This plate is the floor of a tilting brush carriage. It joins the spindle housing to two arched rails, and the rails' alignment depends on it. Nine a year; wet surroundings.

Datum: spindle axis, at the plate's mid-thickness; x runs along the rails.
- Housing: a 28.96 mm round spigot passes down through the plate. Its foot, 40 × 45 mm, is held by six M2.5 screws from above at x 0 and ±11, y ±19.7.
- Rails: inner faces at y ±27.15. Each has two feet, from x 52.5 to 71.5 on either side, with M2.5 screws at x ±58 and ±67. At x ±62.5 they take 3 mm dowels, 8 mm long, that must stand out 3 mm.

The brush pushes the housing up with 139 N at worst. At both ends, stay within x ±77; a fixed shaft end lies just beyond.

Screws and dowels enter the plate's edges, and they decide its thickness. At 6 mm, a 3 mm dowel keeps 1.5 mm of metal above and below. Bending does not matter: half of 139 N at 62.5 mm, on the 30 mm of width left beside the central hole and two threads, is about 24 MPa.

I mill it from 6061, because the two long edges set the rails' distance and must be true. The dowels are pressed 5 mm deep into reamed holes. The central hole is 29 mm and centres the housing by its spigot.

Between the rail feet the plate widens to 64.3 mm. The cutter cannot leave sharp corners there, so each has a round relief. I place it on the corner's diagonal, which keeps about 1.5 mm of metal beside the nearest thread. The ends are rounded to a 76.5 mm radius and stay inside the limit.

The model, in OpenSCAD:

```openscad
// Base plate. z = 0 is its underside, 3 mm below the brief's datum.

$fn = 96;
eps = 0.01;

PLAY = 0.15;  // sliding play of the arc slider, on each face
LEAD_IN = 0.3;
M2_5 = 2.5;
PITCH = 0.45;  // of M2.5
THREAD_DEPTH = 5.8;  // blind M2.5, for 5 of screw
DRILL_POINT = 118;
REAM_STOCK = 0.2;
DOWEL_D = 3;
DOWEL_IN = 5;
PRESS = 0.01;
BASE_T = 6;
BASE_R = 76.5;
BASE_NOTCH_X = 52.3;
RAIL_T = 5;
RAIL_SCREW_X = [-67, -58, 58, 67];
RAIL_DOWEL_X = 62.5;
SPIGOT_D = 29;
LEDGE_SCREW_PITCH = 11;
LEDGE_SCREW_Y = 19.7;
CHEEK_IN = 27;
RAIL_IN = CHEEK_IN + PLAY;

SIGNS = [-1, 1];

// in the corners at the rails' feet, on the diagonal to keep clear of their threads
relief = 2.1;
offset = 1.4;

// A blind hole down from z = 0: d wide to depth, then the drill's own width and point.
module blind_hole(d, depth, drill_d, drill_depth) {
    r = drill_d / 2;
    rotate_extrude()
        polygon([
            [0, eps],
            [d / 2, eps],
            [d / 2, -depth],
            [r, -depth],
            [r, -drill_depth],
            [0, -drill_depth - r / tan(DRILL_POINT / 2)]
        ]);
}

module tapped_hole() {
    blind_hole(M2_5, THREAD_DEPTH, M2_5 - PITCH, THREAD_DEPTH + 1.6 * PITCH);
}

module dowel_hole() {
    d = DOWEL_D - PRESS;
    sink = DOWEL_D + LEAD_IN;
    h = (sink - d) / 2;
    blind_hole(d, DOWEL_IN, d - REAM_STOCK, DOWEL_IN + 0.6);
    translate([0, 0, -h])
        cylinder(h = h + eps, d1 = d, d2 = sink + 2 * eps);
}

// Places a hole in the long edge on side j, with its mouth facing outwards.
module on_edge(x, j) {
    translate([x, j * RAIL_IN, BASE_T / 2])
        rotate([-90 * j, 0, 0])
            children();
}

module outline() {
    difference() {
        union() {
            intersection() {
                square([2 * BASE_R + 2, 2 * RAIL_IN], center = true);
                circle(BASE_R, $fn = 360);
            }
            square([2 * BASE_NOTCH_X, 2 * (RAIL_IN + RAIL_T)], center = true);
        }
        for (i = SIGNS, j = SIGNS)
            translate([i * (BASE_NOTCH_X + offset), j * (RAIL_IN + offset)])
                circle(relief);
    }
}

module spigot_hole() {
    $fn = 180;
    translate([0, 0, -eps])
        cylinder(h = BASE_T + 2 * eps, d = SPIGOT_D);
    translate([0, 0, BASE_T - LEAD_IN])
        cylinder(h = LEAD_IN + eps, r1 = SPIGOT_D / 2, r2 = SPIGOT_D / 2 + LEAD_IN + eps);
}

module base() {
    difference() {
        linear_extrude(BASE_T)
            outline();

        spigot_hole();

        // ledge screws
        for (j = SIGNS, i = [-1, 0, 1])
            translate([i * LEDGE_SCREW_PITCH, j * LEDGE_SCREW_Y, -eps])
                cylinder(h = BASE_T + 2 * eps, d = M2_5);

        // rail screws
        for (x = RAIL_SCREW_X, j = SIGNS)
            on_edge(x, j)
                tapped_hole();

        // rail dowels
        for (j = SIGNS, i = SIGNS)
            on_edge(i * RAIL_DOWEL_X, j)
                dowel_hole();
    }
}

base();
```
